We need a piece that spreads the clamping load where a drive wheel is screwed to its axle. The wheel's centre is an aluminium web 8 mm thick with a 20 mm bore. Five M5 cap screws, 20 mm long with 8.5 mm heads, pass through it on a 36 mm circle and into an axle flange 8 mm thick, whose threads they should fill. Your piece lies on the web's outer face, under the heads, in a recess 89 mm across and 18.5 mm deep. The wheel carries 355 N and drives with up to 22 N m, reversing often. It runs close to the floor indoors, where it meets mopping water. Wheels are changed on site, so it must survive repeated tightening. 200 a year.

Five small heads turning directly on aluminium would dig in at every wheel change. One steel ring under all of them takes that wear and is a single loose piece to handle. The screws leave 20 − 8 − 8 = 4 mm for it, so I cut it from 4 mm S235.

At 22 N m the five screws pass 22/0.018 = 1,220 N between them, about 245 N each, which the clamped faces carry by friction. An outside diameter of 54 mm leaves 6 mm of steel beyond the 5.5 mm holes and covers the heads fully. The 20 mm centre hole matches the wheel's bore. A flat laser-cut blank needs no tool; it is tumbled to take off the burr, then zinc-plated against mopping water.

CAD program (FreeCAD, mm):

```python
"""Wheel ring."""

import math
import FreeCAD as App
import Part
from FreeCAD import Vector

STEEL = 4
WHEEL_PCD = 36
WHEEL_SCREWS = 5
HUB_D = 50


def polar(radius, degrees):
    return radius * math.cos(math.radians(degrees)), radius * math.sin(math.radians(degrees))


def rods(d, z, points=((0, 0),)):
    """Feature: round bars over a range of z."""
    return [Part.makeCylinder(d / 2, z[1] - z[0], Vector(x, y, z[0])) for x, y in points]


def holes(shape, d, z, points=((0, 0),)):
    """Feature: holes over a range of z. A tapped hole has its thread's size."""
    return shape.cut(rods(d, z, points))


HUB_SCREWS = [polar(WHEEL_PCD / 2, 90 + 360 / WHEEL_SCREWS * k) for k in range(WHEEL_SCREWS)]

ring = Part.makeCylinder(HUB_D / 2 + 2, STEEL)
ring = holes(ring, 20, (0, STEEL))
ring = holes(ring, 5.5, (0, STEEL), HUB_SCREWS)

result = ring
Part.show(result)
```
